We need the bracket that takes a sprung caster's force into the chassis of a warehouse truck. There are two per truck, one each side, 300 a year.

Measure x rearward from the rear bulkhead's face and y outward from the truck's centreline.

- The side wall's inner face is at y = 386 up to x = 54. From there it curves inward on a 316 mm radius about (54, 70). The drive bay's opening ends the wall at x = 145 level with the guide's shoulder, and at x = 135 where it is 15 mm higher. Wall and bulkhead are steel plate.
- The caster's upright guide tube stands at (109, 265). Its 44 mm spigot passes up through your part, and its 46 mm shoulder seats from below.
- A coil spring of 64 mm outside diameter presses up round the guide with as much as 1.4 kN. If the caster bottoms, count on 3.9 kN. The caster swivels all round, and its wheel stands 35 mm off the guide's axis.
- A cable bush for a 26 mm hole sits at (30, 360).
- The steering unit sweeps a radius of 160 mm about (209, 0).

Indoors, dry.

The force acts up to 144 mm from the bulkhead, when the wheel trails rearward, and two steel walls meet beside it. A flat plate welded into that corner is enough. It is laser-cut from 15 mm S355 and painted with the chassis, so it needs no folds or tooling.

Its outer edge follows the wall, straight and then on the 316 mm arc, so the weld has no gap to fill. It runs from the bulkhead to x = 149 and inward to y = 205, well outside the steering unit's sweep. The wall ends 4 mm short of that at the plate's underside and 14 mm short at its top, and the wall weld stops there. The free inner corner is rounded to 15 mm.

Taken as a cantilever from the bulkhead alone, a bottomed caster with its wheel trailing rearward gives 3900 x (109 + 35) = 562 N m. Over a root 181 mm wide and 15 mm thick that is 83 MPa, and the wall weld lowers it further.

The guide's hole is 44.2 mm, which lets the spigot in and leaves the 46 mm shoulder a ledge. The spring bears on the flat underside around it. The 26 mm hole takes the cable bush.

The outline has no handed features, so the same plate turned over serves the other side.

CAD program (FreeCAD, mm):

```python
"""Caster shelf. The bulkhead's face, the brief's x = 0, is at x = 346 here; z = 0 is the middle of the plate."""

import math

import FreeCAD as App
import Part
from FreeCAD import Vector

WALL_T = 6
WALL_Y = 392
TAIL_X, TAIL_Y = 400, 70  # centre of the rear corners
TAIL_R = WALL_Y - TAIL_Y
INSIDE_Y = WALL_Y - WALL_T
BULKHEAD_T = 10
REAR_BULKHEAD_X = 336
BAY_WALL_X = REAR_BULKHEAD_X + BULKHEAD_T
DECK_WAY_D = 26
LOOM_Y = 360
LOOM_X = BAY_WALL_X + 30
CASTER_X = 455
CASTER_Y = 265
CASTER_SPIGOT_D = 44
SHELF_T = 15
SHELF_Y = 205
SHELF_END_X = 495
CORNER_R = 15


def make_caster_shelf():
    z = -SHELF_T / 2
    tail = TAIL_R - WALL_T
    sweep = math.asin((SHELF_END_X - TAIL_X) / tail)

    def on_tail(angle):
        """A point on the inside of the rear corner, at an angle from +y towards +x."""
        return Vector(TAIL_X + tail * math.sin(angle), TAIL_Y + tail * math.cos(angle), z)

    front_low = Vector(BAY_WALL_X, SHELF_Y, z)
    corner_start = Vector(SHELF_END_X - CORNER_R, SHELF_Y, z)
    corner_mid = Vector(
        SHELF_END_X - CORNER_R + CORNER_R * math.sqrt(0.5),
        SHELF_Y + CORNER_R - CORNER_R * math.sqrt(0.5),
        z,
    )
    corner_end = Vector(SHELF_END_X, SHELF_Y + CORNER_R, z)
    tail_end = on_tail(sweep)
    tail_start = Vector(TAIL_X, INSIDE_Y, z)
    front_high = Vector(BAY_WALL_X, INSIDE_Y, z)

    outline = Part.Wire([
        Part.LineSegment(front_low, corner_start).toShape(),
        Part.Arc(corner_start, corner_mid, corner_end).toShape(),
        Part.LineSegment(corner_end, tail_end).toShape(),
        Part.Arc(tail_end, on_tail(sweep / 2), tail_start).toShape(),
        Part.LineSegment(tail_start, front_high).toShape(),
        Part.LineSegment(front_high, front_low).toShape(),
    ])
    shelf = Part.Face(outline).extrude(Vector(0, 0, SHELF_T))

    spigot_hole = Part.makeCylinder((CASTER_SPIGOT_D + 0.2) / 2, SHELF_T + 2, Vector(CASTER_X, CASTER_Y, z - 1))
    loom_hole = Part.makeCylinder(DECK_WAY_D / 2, SHELF_T + 2, Vector(LOOM_X, LOOM_Y, z - 1))
    return shelf.cut(spigot_hole).cut(loom_hole)


result = make_caster_shelf()
Part.show(result)
```
